- Ties together the top of a robot's tower, 1.3 m above the floor, so mass counts.
- Datum: tower axis; x across, y astern.
- Four posts below: M5 screws at x ±80, y 82, 62 and −62.
- Two camera rails: M4 at x ±150, y ±15.
- Cap on four M4 standoffs at x ±45, y ±70; someone may lean on it with 100 N.
- Two masts, 35 x 60 mm, slide through from x ±85.5 outward. Their guides take M4 screws at x ±81, y ±35.5 and x ±123.5, y ±33.
- A lead passes at x 0, y 90, through a 16 mm grommet.
- The shells below end in a rounded outline of about 353 x 372 mm. The plate's edge shows between them and the cap as a bright line.
- 100 a year.

One flat plate can tie the posts, hold the guides and show its own edge as the bright line. It is laser cut from 5 mm aluminium, which gives an M4 thread seven turns. The edge stands 1.5 mm outside the shells and is polished.

Material stays where forces run: a field over the posts, an 86 mm band across to the masts and rails, a narrow web fore and aft, and a 21.5 mm rim. Four windows between them take out about 39,000 mm², or 0.5 kg at the worst height for it.

The mast openings are 1.5 mm clear all round, because the guides above steady the masts and the plate must not touch them. Leaning on the cap loads the solid field between the posts: 100 N x 160 / 4 on 184 x 5² / 6 mm³ is about 5 MPa.

CAD program (CadQuery, mm):

```python
"""Top plate."""

import math
import cadquery as cq


def sin(a):
    return math.sin(math.radians(a))


def cos(a):
    return math.cos(math.radians(a))


def tan(a):
    return math.tan(math.radians(a))


def grid(a, b, x=0.0, y=0.0):
    return [(x + i * a / 2, y + j * b / 2) for i in (1, -1) for j in (1, -1)]


def both_sides(points):
    return [(side * x, y) for side in (1, -1) for x, y in points]


WIDTH = 428
CLEAR = {3: 3.4, 4: 4.5, 5: 5.5, 6: 6.6}  # ISO 273 medium
WAIST_R = 600  # where the sides, which toe in to both ends, meet
ANTENNA_WAY = (0, 90)
WAY_D = 16
TOWER_ROWS = [(200, 202, 215, 52, 900), (760, 189, 205, 88, 430), (1320, 176, 185, 125, 210)]
TOWER_DRAFT = 3
FLANK_LEAN = math.degrees(math.atan((TOWER_ROWS[0][1] - TOWER_ROWS[2][1]) / (TOWER_ROWS[2][0] - TOWER_ROWS[0][0])))
TRIM_Z = 210
TRIM_T = 5
SHELL_Z0 = TRIM_Z + TRIM_T
STRIP_W = 62
SHELL_EDGE = STRIP_W / 2 + 0.8
FLOOR_Z, FLOOR_T = SHELL_Z0 + 0.5, 6
FLOOR_TOP = FLOOR_Z + FLOOR_T
POST_X = 80
POST_Y = 72
POST_W = 20
POST_L = 40
POST_LENGTH = 1075
POST_FAR = POST_Y + POST_L / 2
POST_SIDE = POST_X + POST_W / 2
POST_SLOT = POST_Y - POST_W / 2
POST_BORES = both_sides([(POST_X, y) for y in (POST_SLOT + POST_W, POST_SLOT, -POST_SLOT)])
RAIL_TAB_HOLE = 25
RAIL_TAB_PITCH = 30
TOP_Z, TOP_T, BEAD = FLOOR_TOP + POST_LENGTH, 5, 1.5
TOP_RIM = 20  # round the plate's four windows
CAP_HOLES = grid(90, 140)
MAST_X, MAST_W, MAST_L, MAST_FLANK_R, MAST_NOSE_R = 85.5, 35, 60, 52, 8
GUIDE_HOLES = [(x, way * y) for x, y in ((-4.5, 35.5), (38, 33)) for way in (1, -1)]
FLANK_X = TOWER_ROWS[0][1] - (FLOOR_TOP - TOWER_ROWS[0][0]) * tan(FLANK_LEAN) - SHELL_EDGE * tan(TOWER_DRAFT)


def moved(points, x, y):
    return [(a + x, b + y) for a, b in points]


def corner_centre(half_w, half_l, corner, bow, toe):
    """Centre of the front left corner's arc, which touches the side and the bowed front."""
    x0, y0, t = half_w - corner / cos(toe), bow - half_l, tan(toe)
    p, q = (x0 * t - y0) / (1 + t * t), (x0 ** 2 + y0 ** 2 - (bow - corner) ** 2) / (1 + t * t)
    y = -p - math.sqrt(p * p - q)
    return cq.Vector(x0 + y * t, y)


def plan(half_w, half_l, corner, bow, toe, inset=0.0):
    """Outline seen from above."""
    centre, r, out = corner_centre(half_w, half_l, corner, bow, toe), corner - inset, cq.Vector(cos(toe), -sin(toe))
    waist = cq.Vector(half_w - WAIST_R / cos(toe), 0) + out * (WAIST_R - inset)
    left = [centre + (centre - cq.Vector(0, bow - half_l)).normalized() * r, centre + out * r, waist]
    points = [(-p.x, p.y) for p in left[::-1]] + [(p.x, p.y) for p in left]
    outline = cq.Workplane("XY").moveTo(*points[0])
    for way in (1, -1):
        a, b, c, d, e, f = [(way * x, way * y) for x, y in points]
        outline = (
            outline.lineTo(*b)
            .radiusArc(c, -r)
            .radiusArc(d, inset - bow)
            .radiusArc(e, -r)
            .lineTo(*f)
            .radiusArc((-a[0], -a[1]), inset - WAIST_R)
        )
    return outline.close()


def tower_row(z):
    """The tower's sizes at a height, on the parabola through its three rows."""
    heights = [row[0] for row in TOWER_ROWS]
    weights = [math.prod((z - b) / (a - b) for b in heights if b != a) for a in heights]
    return [sum(w * row[i] for w, row in zip(weights, TOWER_ROWS)) for i in range(1, 5)]


def tower_plan(z, inset=0.0):
    return plan(*tower_row(z), TOWER_DRAFT, inset)


def mast_section(height, inset=0.0):
    """Flat toward the robot's middle at x = 0, rounded on the outward side."""
    flank = MAST_L / 2 - MAST_FLANK_R
    return (
        cq.Workplane("XY")
        .moveTo(0, flank)
        .circle(MAST_FLANK_R - inset)
        .extrude(height)
        .intersect(cq.Workplane("XY").moveTo(0, -flank).circle(MAST_FLANK_R - inset).extrude(height))
        .intersect(cq.Workplane("XY").moveTo(MAST_W / 2, 0).rect(MAST_W - 2 * inset, 2 * MAST_L).extrude(height))
        .edges("|Z and >X")
        .fillet(MAST_NOSE_R - inset)
        .edges("|Z and <X")
        .fillet(max(2.5 - inset, 1))
    )


RAIL_FEET = grid(2 * (FLANK_X - RAIL_TAB_HOLE / cos(FLANK_LEAN)), RAIL_TAB_PITCH)
RAIL_HEADS = grid(2 * (RAIL_FEET[0][0] - POST_LENGTH * tan(FLANK_LEAN)), RAIL_TAB_PITCH)

windows = (
    tower_plan(TOP_Z, TOP_RIM)
    .extrude(TOP_T)
    .cut(cq.Workplane("XY").moveTo(0, POST_W / 2).rect(2 * POST_SIDE + 4, 2 * POST_FAR).extrude(TOP_T))
    .cut(cq.Workplane("XY").rect(WIDTH, MAST_L + 26).extrude(TOP_T))
    .cut(cq.Workplane("XY").rect(TOP_RIM, WIDTH).extrude(TOP_T))
)
# the windows' sharp corners, not the joints along the rim
windows = (
    windows.edges("|Z")
    .filter(lambda e: abs(e.Center().x) < POST_SIDE + 3 or abs(e.Center().y) < MAST_L / 2 + 14)
    .fillet(6)
)

mast = mast_section(TOP_T, -1.5).translate((MAST_X, 0, 0))

plate = (
    tower_plan(TOP_Z, -BEAD)
    .extrude(TOP_T)
    .cut(windows)
    .cut(mast)
    .cut(mast.rotate((0, 0, 0), (0, 0, 1), 180))
)
for spots, d in (
    ([ANTENNA_WAY], WAY_D),
    (POST_BORES, CLEAR[5]),
    (RAIL_HEADS + CAP_HOLES + both_sides(moved(GUIDE_HOLES, MAST_X, 0)), 4),
):
    plate = plate.cut(cq.Workplane("XY").pushPoints(spots).circle(d / 2).extrude(TOP_T))

result = plate
```
